Four of these stand on a robot's deck and carry, in pairs, a laser scanner's bracket and a holder for line connectors, above a plastic deck cover that must bear no load. From the deck's top face, each passes a 42 mm hole in the cover, whose highest face lies at 105 mm, and presents a level seat at 107; the deck plate is 12 mm thick and has a 9 mm hole under each post, and the parts above have M8 clearance holes on the same axis. The arm may push sideways on a holder with 100 N, 250 mm above the deck and shared by two posts, outdoors, where white parts are wanted; the yearly need is 240.

A plain round post is the cheapest shape that passes the cover's hole and needs no turning to an angle. I make it 40 in diameter, which leaves 1 mm all round, and 107 long.

The push gives each post 50 N x 250 mm = 12.5 N m. Bending is only 2 MPa, so acetal is strong enough. It is white through and through, so it needs no paint, and it weighs 0.19 kg where aluminium would weigh 0.36. It must be a UV-stabilised grade, because sunlight chalks and cracks the surface of plain white acetal. The wide foot matters more than the section: with a 20 mm lever to its edge, the screw pulls about 630 N.

Both ends have the same M8 thread, 24 deep, so the post can't be fitted upside down. An M8 x 30 through the deck engages 18 mm, which suits a soft material. The ends are turned square and lightly chamfered.

The part in build123d (millimetres):

```python
"""Deck post."""

import math
from build123d import *

DECK_POST = (40, 107)
CUT = Mode.SUBTRACT
HERE = Location()
WAYS = {"+X": (1, 0, 0), "-X": (-1, 0, 0), "+Y": (0, 1, 0), "-Y": (0, -1, 0), "+Z": (0, 0, 1), "-Z": (0, 0, -1)}
HOLES = []  # the hole table: seat, diameter, depth, counterbore, countersink


def on(face, level, points=((0, 0),)):
    """Seats on the face that looks that way; a seat's z points out of the work."""
    axis = "XYZ".index(face[1])
    return [Plane((*p[:axis], level, *p[axis:]), x_dir=(0, 1, 0) if axis == 0 else (1, 0, 0), z_dir=WAYS[face]).location for p in points]


def outline(points, radius=0):
    """A sketch through (x, y) or (x, y, corner radius)."""
    area = sum(a[0] * b[1] - a[1] * b[0] for a, b in zip(points, [*points[1:], points[0]]))
    with BuildSketch() as sketch:
        Polygon(*[p[:2] for p in (points if area > 0 else points[::-1])], align=None)
        for x, y, r, *_ in [(*p, radius) for p in points]:
            if r:
                fillet(sketch.vertices().sort_by_distance((x, y, 0))[0], r)
    return sketch.sketch


def turned(points, lead=0.3, mode=Mode.ADD, place=HERE):
    """Revolves a profile of (diameter, z) or (diameter, z, corner radius); square outside corners get a lead-in chamfer."""
    rim = [Vector(p[0] / 2, p[1]) for p in points]
    sense = math.copysign(1, sum(a.cross(b).Z for a, b in zip(rim, rim[1:] + rim[:1])))
    profile = []
    for given, a, b, c in zip(points, rim[-1:] + rim, rim, rim[1:] + rim[:1]):
        into, out = (b - a).normalized(), (c - b).normalized()
        size = min(lead, 0.6 * (b - a).length, 0.6 * (c - b).length)
        if size and b.X and len(given) == 2 and sense * into.cross(out).Z > 0.999:
            profile += [(p.X, p.Y) for p in (b - into * size, b + out * size)]
        else:
            profile.append((b.X, b.Y, *given[2:]))
    revolve(place * Plane.XZ.location * outline(profile), Axis.Z.located(place), mode=mode)


def ring(bore, outside, z0, z1, lead=0.3):
    turned([(bore, z0), (outside, z0), (outside, z1), (bore, z1)], lead)


def holes(d, seats, depth, counterbore=None, countersink=0):
    """Holes at the seats; counterbore is (diameter, depth), countersink its diameter at 90 degrees."""
    HOLES.extend((seat, d, depth, counterbore, countersink) for seat in seats)
    mouth = [(d, 0)]
    if counterbore:
        mouth = [(counterbore[0], 0), (counterbore[0], -counterbore[1]), (d, -counterbore[1])]
    if countersink:
        mouth = [(countersink, 0), (d, (d - countersink) / 2)]
    with BuildPart(mode=Mode.PRIVATE) as drill:
        turned([(0, 0), *mouth, (d, -depth), (0, -depth)], 0)
    with Locations(*seats):
        add(drill.part, mode=CUT)


d, height = DECK_POST
with BuildPart() as part:
    ring(0, d, 0, height, 0.5)
    holes(8, on("-Z", 0) + on("+Z", height), 24)

result = part.part
```
